The shell of a 450 x 180 mm wall box for fibre splices carries every fitting, 100 N of pull on each of four cables and four 5 mm wall screws at (130, 427; -60, 73), x from the left end, y up from mid-height, z out from the wall. Panels 3 mm thick close its lower side, standing at z 4 with outer faces at y -83 and, beyond a joint that leans from x 346 at their foot to x 297 at z 144, at y -86; a cable plate fills the left end below y -42, z 12 to 130; gasketed lids seal at z 145.6, one on 3 mm pins at x 446.5, z 148.5, whose 3.4 mm knurled tails bite in the shell, one locking under z 137.8 beside (49; 72); a 55 x 23 cord port pierces the top at x 390.5, z 35.5, and bolts to a box stacked above pass at x 365.5 and 415.5, z 60.5. Inside, an adapter panel's foot bears at x 346, z 12, and a 1.8 mm beam under the left lid, at y 78, props the top wall at x 88, 148 and 208. Fittings need 2.9 mm screws at z 12: (40, 110, 180, 250; -73), (381, 428; -76), (360; -51.8, 2.2, 56.2), (25, 82; -19, 45), (111, 141, 189, 219; 13), (20, 104; -49), (130, 165, 200; -29), (96, 165, 200; 55), (402; -66, 70), and at z 128.5: (285.5; 80); V-0, 20,000 yearly.

One moulding has to hold all these seats in register, and 20,000 a year pays for its tool, so I choose injection-moulded PC-ABS V0 with 3 mm walls. The lower side stays open for the panels, and the deep walls lean 0.5° to release.

Each screw at z 12 gets a cored boss, 7 mm across and 9 mm tall, rounded 0.75 mm at its root. The wall screws sit in 12 mm wells that a rubber plug can shut.

The door's pins lie only 3.5 mm in from the end, so the end wall steps inward to x = 440 and leaves a ribbed hollow outside it. Solid plastic there would be 10 mm thick and would sink.

The cover's lock pulls on a keeper high on the top wall. A rib under it runs down to the back, so the wall doesn't bend alone. The keeper's underside slopes 2°. Grooves 1.5 mm wide in the ledge take sealant under the panels.

CAD program (CadQuery, mm):

```python
"""Body, lying on its back: z = 0 is the wall, the front (-y) is the lower side as it hangs, and the rear (+y) is the top."""

import cadquery as cq
from math import radians, sqrt, tan

LENGTH, WIDTH, HEIGHT = 450, 180, 152
FRONT, REAR = -WIDTH / 2, WIDTH / 2
CORNER = 3
WALL, PLAY = 3, 0.1
BLEND, ROOT = 1.4, WALL / 4  # inside radii: between two walls, and at the root of a rib or boss
DRAFT = 1
DEEP_DRAFT = 0.5  # the deep walls lean in toward the back
RIM, LAND = 144, 145.6  # top of the walls, and of the lips that press the gaskets
LIP_INSET = 2
LEDGE, SILL = 4, 8  # the back's front edge, and the rib behind it
END = 440  # inner face of the end wall that carries the door
SEAM_FOOT = 347
SEALANT = 1.5  # width of the grooves in the fixed seams
WALL_HOLES = [(x, y) for x in (130, 427) for y in (-60, 73)]  # for 5 mm wall screws, clear of the fibres
SCREW_WELL = 12  # a rubber plug shuts each wall screw out of the box
PILOT = 2.3
BOSS = 7
BOSS_DEPTH = 9
TAB = 2.5
DECK = WALL + BOSS_DEPTH  # top of the bosses on the back
PANEL_IN, PANEL_OUT, PORT_WALL_OUT = -80, -83, -86
RAIL, BAND = 2.5, 3.5
PANEL_FEET = [(x, -73) for x in (40, 110, 180, 250)]
PORT_WALL_FEET = [(x, -76) for x in (381, 428)]
PANEL_GATE, PORT_WALL_GATE, GATE_WIDTH = 172, 404, 12  # the two panels' moulding gates, on the edges that stand on the ledge
PORT = (390.5, 35.5)
PORT_SIZE = (55, 23)
KNOCKOUTS = [(PORT[0] + dx, 60.5) for dx in (-25, 25)]
KNOCKOUT = 4.5, 1.7  # diameter and depth; drilled through for the bolts between stacked boxes
COVER_END, DOOR_START = 296.8, 297.8
AXIS_INSET = 3.5
KNUCKLE = 4.2
HINGE_Z = HEIGHT - AXIS_INSET
DOOR_HINGE = LENGTH - AXIS_INSET
PIN_BORE = 3.2
DOOR_KNUCKLE = 66
COVER_RIBS = (88, 148, 208)
COVER_BEAMS = (70, 78)
WALL_RIB, WALL_RIB_Y, WALL_RIB_TOP = 1.2, COVER_BEAMS[1] + 1.8, RIM - 2  # ribs of the rear wall
COVER_LOCKS = [(49, 72), (278, 72)]
WELL_DEPTH = 10
WELL_FLOOR = 4
SEAT = HEIGHT - WELL_DEPTH
CAM_TOP = -WELL_FLOOR - 0.2
KEEPER_Z, KEEPER_SLOPE = SEAT + CAM_TOP, 2
KEEPER = (COVER_LOCKS[0][0] + 11.5, COVER_LOCKS[0][0] + 26.5, 65)  # from x, to x, and its tip
KEEPER_RIB = (COVER_LOCKS[0][0] + 22, COVER_LOCKS[0][0] + 24.5)  # carries the lock's pull down to the back
ENTRY_Y = -65
ENTRY_Z = 71
PLATE_EDGE, PLATE_HALF, PLATE_CORNER = -42, 59, 8
STEEL = 1.5
POST_OFFSET = 8
ANCHOR_Y = ENTRY_Y + POST_OFFSET + STEEL
ANCHOR_FEET = [(x, ANCHOR_Y + 6.5) for x in (20, 104)]
SHELF = 128.5
PATCH_Y = 2.2
COLUMN_PITCH = 18
PATCH_FEET = [(360, PATCH_Y + k * COLUMN_PITCH) for k in (-3, 0, 3)]  # a driver passes between the columns of plugs
REAR_TIE = (285.5, 80)
LUG_FOOT = SHELF - 12
PADS = [(KEEPER[0] - 2.5, KEEPER[1] + 2.5, KEEPER[2] - 1), (REAR_TIE[0] - 6, REAR_TIE[0] + 6, REAR_TIE[1] - 5)]  # under keeper and lug
TRAY_Y = 13
LANE = 42
SPOOLS = (126, 204)
SPOOL_SCREWS = 30
SPINE_FEET = [(x, TRAY_Y + dy) for x in (25, 82) for dy in (-32, 32)]
SPOOL_FEET = [(x + way * SPOOL_SCREWS / 2, TRAY_Y) for x in SPOOLS for way in (-1, 1)]
STRAP_X = sum(SPOOLS) / 2
SADDLES = [(x, TRAY_Y + way * LANE) for way, last in ((-1, 130), (1, 96)) for x in (200, STRAP_X, last)]
CORD_SADDLES = [(402, -66), (402, 70)]


def inset(z):
    """How far a deep wall stands in at that height."""
    return (RIM - z) * tan(radians(DEEP_DRAFT))


def span(a0, a1, b0, b1):
    """The corners of a rectangle, by its edges."""
    return [(a0, b0), (a1, b0), (a1, b1), (a0, b1)]


def drafted(points, way, draft, corner=0):
    """A solid that leans in from a flat outline and keeps its corners sharp."""
    way = cq.Vector(*way)
    start = cq.Wire.makePolygon([cq.Vector(*point) for point in points], close=True)
    if corner:
        start = start.fillet2D(corner, start.Vertices())
    end = start.offset2D(-way.Length * tan(radians(draft)), "intersection")[0]
    return cq.Workplane(obj=cq.Solid.makeLoft([start, end.translate(way)]))


def blocks(z, edges, depth, draft=0):
    """Blocks on a level, by their edges."""
    solids = cq.Workplane("XY")
    for x0, x1, y0, y1 in edges:
        foot = cq.Workplane("XY", origin=((x0 + x1) / 2, (y0 + y1) / 2, z)).rect(x1 - x0, y1 - y0)
        solids = solids.union(foot.extrude(depth, taper=draft))
    return solids


def rounds(z, spots, d, depth, draft=0):
    return cq.Workplane("XY", origin=(0, 0, z)).pushPoints(spots).circle(d / 2).extrude(depth, taper=draft)


def pilots(z, spots, depth):
    """Cored holes in which the screws form their threads."""
    return rounds(z, spots, PILOT + 0.05, depth, DEEP_DRAFT)


def roots(part, *points):
    """The sharp edges along which something stands up from the faces at those points."""
    solid = part.solids().val()

    def rises(edge, up):
        middle, across = edge.positionAt(0.5), up.cross(edge.tangentAt(0.5))
        return any(solid.isInside(middle + (up + across * way) * PLAY) for way in (-1, 1))

    edges = []
    for point in points:
        spot = cq.Vertex.makeVertex(*point)
        face = min(solid.Faces(), key=lambda face: face.distance(spot))
        edges += [edge for edge in face.Edges()
                  if rises(edge, face.normalAt(edge.positionAt(0.5))) and not any(edge.isSame(other) for other in edges)]
    return part.newObject(edges)


# Back, left end and rear side, open to the front
body = drafted([(x, y, RIM) for x, y in span(0, LENGTH + 10, FRONT - 10, REAR)], (0, 0, -RIM), DEEP_DRAFT, CORNER)
body = body.faces("<Z").edges().fillet(2)
body = body.intersect(blocks(0, [(-1, LENGTH, FRONT, REAR + 1)], HEIGHT))
room = drafted([(x, y, RIM) for x, y in span(WALL, END, FRONT - 10, REAR - WALL)], (0, 0, WALL - RIM), DEEP_DRAFT)
body = body.cut(room.edges("not(>Z)").fillet(1.2))  # less than elsewhere, to run out at the ledge's top

# Ribbed hollow under the door's hinge
top, band, knuckle_end = RIM - 0.5, RIM - BAND, DOOR_KNUCKLE + WALL
for outline in (
    [(FRONT + WALL, WALL), (-44.8, WALL), (-44.8, band), (-knuckle_end, band), (-knuckle_end, top), (FRONT + WALL, top)],
    span(-43.2, -0.8, WALL, band),
    span(0.8, 43.2, WALL, band),
    [(44.8, WALL), (REAR - WALL - inset(WALL), WALL), (REAR - WALL, top), (knuckle_end, top), (knuckle_end, band), (44.8, band)],
):
    hollow = drafted([(END + WALL + 9, y, z) for y, z in outline], (-9, 0, 0), 1.5 * DRAFT)
    hollow = hollow.edges("not(>X)").fillet(BLEND)
    body = body.cut(hollow.rotate((END, 0, RIM), (END, 1, RIM), DEEP_DRAFT))
body = body.cut(blocks(LEDGE, [(END + WALL, END + WALL + 1, FRONT, FRONT + 0.4)], RIM - BAND - LEDGE))

# Gasket lips, and the notch for the port wall's tab
lip_y = REAR - WALL, REAR - LIP_INSET
body = body.union(blocks(RIM, [(LIP_INSET, WALL, PANEL_IN + PLAY, lip_y[1]), (LIP_INSET, COVER_END - LIP_INSET, *lip_y),
                               (DOOR_START + LIP_INSET, END + WALL, *lip_y), (END, END + WALL, PANEL_OUT + PLAY, lip_y[1])], LAND - RIM))
body = body.cut(blocks(RIM, [(END - 1, DOOR_HINGE - KNUCKLE, PORT_WALL_OUT - PLAY, PANEL_OUT + PLAY)], -RAIL))

# Door knuckles
for y in (-DOOR_KNUCKLE, REAR):
    knuckle = (
        cq.Workplane("XZ", origin=(0, y, 0))
        .moveTo(DOOR_HINGE - KNUCKLE, RIM)
        .lineTo(DOOR_HINGE - KNUCKLE, HINGE_Z)
        .threePointArc((DOOR_HINGE, HINGE_Z + KNUCKLE), (LENGTH, HINGE_Z - sqrt(KNUCKLE**2 - AXIS_INSET**2)))
        .lineTo(LENGTH, RIM)
        .close()
        .moveTo(DOOR_HINGE, HINGE_Z)
        .circle(PIN_BORE / 2)
        .extrude(REAR - DOOR_KNUCKLE)
    )
    body = body.union(knuckle)

# Screw bosses and wells, and sills for the ribbed panel and the adapter panel
feet = PANEL_FEET + PORT_WALL_FEET + PATCH_FEET + SPINE_FEET + SPOOL_FEET + ANCHOR_FEET + SADDLES + CORD_SADDLES
body = body.union(rounds(WALL, feet, BOSS, BOSS_DEPTH, DRAFT))
body = body.union(rounds(WALL, WALL_HOLES, SCREW_WELL + 4, BOSS_DEPTH, DEEP_DRAFT))
body = body.union(blocks(WALL, [(10, SEAM_FOOT - 1, PANEL_IN, PANEL_IN + 1.8)], SILL - WALL, DRAFT))
body = body.union(blocks(WALL, [(SEAM_FOOT - 2, SEAM_FOOT, PANEL_IN + 1, REAR - WALL)], BOSS_DEPTH, DRAFT))

# Keeper of the left lock; its underside is a ramp for the cam
x0, x1, tip = KEEPER
root = REAR - WALL + 0.5
low = KEEPER_Z - (root - COVER_LOCKS[0][1] - 1) * tan(radians(KEEPER_SLOPE))
rise = (root - tip) * tan(radians(KEEPER_SLOPE))
keeper = (
    cq.Workplane("YZ", origin=(x0, 0, 0))
    .polyline([(root, low), (root, low + 4), (tip + 0.1, low + 4), (tip, low + rise)])
    .close()
    .extrude(x1 - x0)
)
body = body.union(keeper)
body = body.union(drafted([(x, root, z) for x, z in span(*KEEPER_RIB, SILL, low + 3)], (0, tip + 1 - root, 0), DEEP_DRAFT))

# Ribs of the rear wall; their sloping tops lead the cover's beam in
grow = (WALL_RIB_TOP - WALL) * tan(radians(DEEP_DRAFT))
ribs = blocks(WALL, [(x - WALL_RIB / 2 - grow, x + WALL_RIB / 2 + grow, WALL_RIB_Y - grow, root - 0.3 + grow) for x in COVER_RIBS],
              WALL_RIB_TOP - WALL, DEEP_DRAFT)
body = body.union(ribs.edges(">Z").edges("<Y").chamfer(3))

# Lug for the adapter panel
lug = rounds(LUG_FOOT, [REAR_TIE], BOSS, SHELF - LUG_FOOT, DRAFT)
lug = lug.union(blocks(LUG_FOOT, [(REAR_TIE[0] - 1.5, REAR_TIE[0] + 1.5, REAR_TIE[1], root)], SHELF - LUG_FOOT, DRAFT))
ramp = (
    cq.Workplane("YZ", origin=(REAR_TIE[0] - 10, 0, 0))
    .polyline([(REAR - 2, LUG_FOOT - 1), (REAR - 2, LUG_FOOT),
               (REAR - 22, LUG_FOOT + 20 * tan(radians(KEEPER_SLOPE))), (REAR - 22, LUG_FOOT - 1)])
    .close()
    .extrude(20)
)
body = body.union(lug.cut(ramp))

# Hollow pads, on which the slide that frees keeper and lug runs clear of the sill
body = body.union(blocks(WALL, [(x0, x1, y, root - 1) for x0, x1, y in PADS], SILL + 1 - WALL, DRAFT))
# All of these are rounded into the back and the rear wall, and the keeper's rib into pad and keeper
body = roots(body, (SPOOLS[0], TRAY_Y, WALL), (LENGTH / 2, REAR - WALL, RIM / 2), *[(x, tip + 5, RIM / 2) for x in KEEPER_RIB]).fillet(ROOT)
coring = blocks(0, [(x0 + TAB, x1 - TAB, y + TAB, root - 2) for x0, x1, y in PADS], SILL + 1 - WALL, DRAFT)
body = body.cut(coring.edges("not(<Z)").fillet(BLEND))

# Screw holes and wall holes
body = body.cut(pilots(DECK, feet, -BOSS_DEPTH))
body = body.cut(pilots(SHELF, [REAR_TIE], -BOSS_DEPTH))
body = body.cut(rounds(DECK, WALL_HOLES, SCREW_WELL, 1 - BOSS_DEPTH, DEEP_DRAFT))
body = body.cut(rounds(0, WALL_HOLES, 5.5, WALL + 1))

# Ledge with its sealant groove, and the port wall's sill
body = body.union(blocks(WALL, [(WALL, END, FRONT, PANEL_IN + 1)], LEDGE - WALL))
vestiges = [(x - GATE_WIDTH / 2 - 1, x + GATE_WIDTH / 2 + 1, y + 0.2, y + WALL - 0.2) for x, y in ((PANEL_GATE, PANEL_OUT), (PORT_WALL_GATE, PORT_WALL_OUT))]
grooves = [(x0, x1, y + (WALL - SEALANT) / 2, y + (WALL + SEALANT) / 2) for x0, x1, y in ((2 * WALL, SEAM_FOOT, PANEL_OUT), (SEAM_FOOT - WALL, END - WALL, PORT_WALL_OUT))]
body = body.cut(blocks(LEDGE, vestiges + grooves, -0.8))
body = body.union(blocks(WALL, [(SEAM_FOOT + 4, END, PANEL_OUT, PANEL_OUT + 2)], SILL - WALL, DRAFT))

# Rebated notch for the entry plate
for grow, depth in ((0.2, WALL / 2), (0.2 - WALL, WALL + 1)):
    notch = (
        cq.Workplane("YZ", origin=(-1, (FRONT - 20 + PLATE_EDGE) / 2, ENTRY_Z))
        .rect(PLATE_EDGE - FRONT + 20 + 2 * grow, 2 * (PLATE_HALF + grow))
        .extrude(depth + 1)
        .edges("|X")
        .fillet(PLATE_CORNER + grow)
    )
    body = body.cut(notch.rotate((0, 0, RIM), (0, 1, RIM), -DEEP_DRAFT))

# Cord port and knock-outs toward the box stacked above
body = body.cut(cq.Workplane("XZ", origin=(PORT[0], REAR, PORT[1])).slot2D(*PORT_SIZE).extrude(2 * WALL))
knockouts = cq.Workplane("XZ", origin=(0, REAR, 0)).pushPoints(KNOCKOUTS).circle(KNOCKOUT[0] / 2).extrude(KNOCKOUT[1])
body = body.cut(knockouts.rotate((0, REAR, RIM), (1, REAR, RIM), -DEEP_DRAFT))

result = body
```
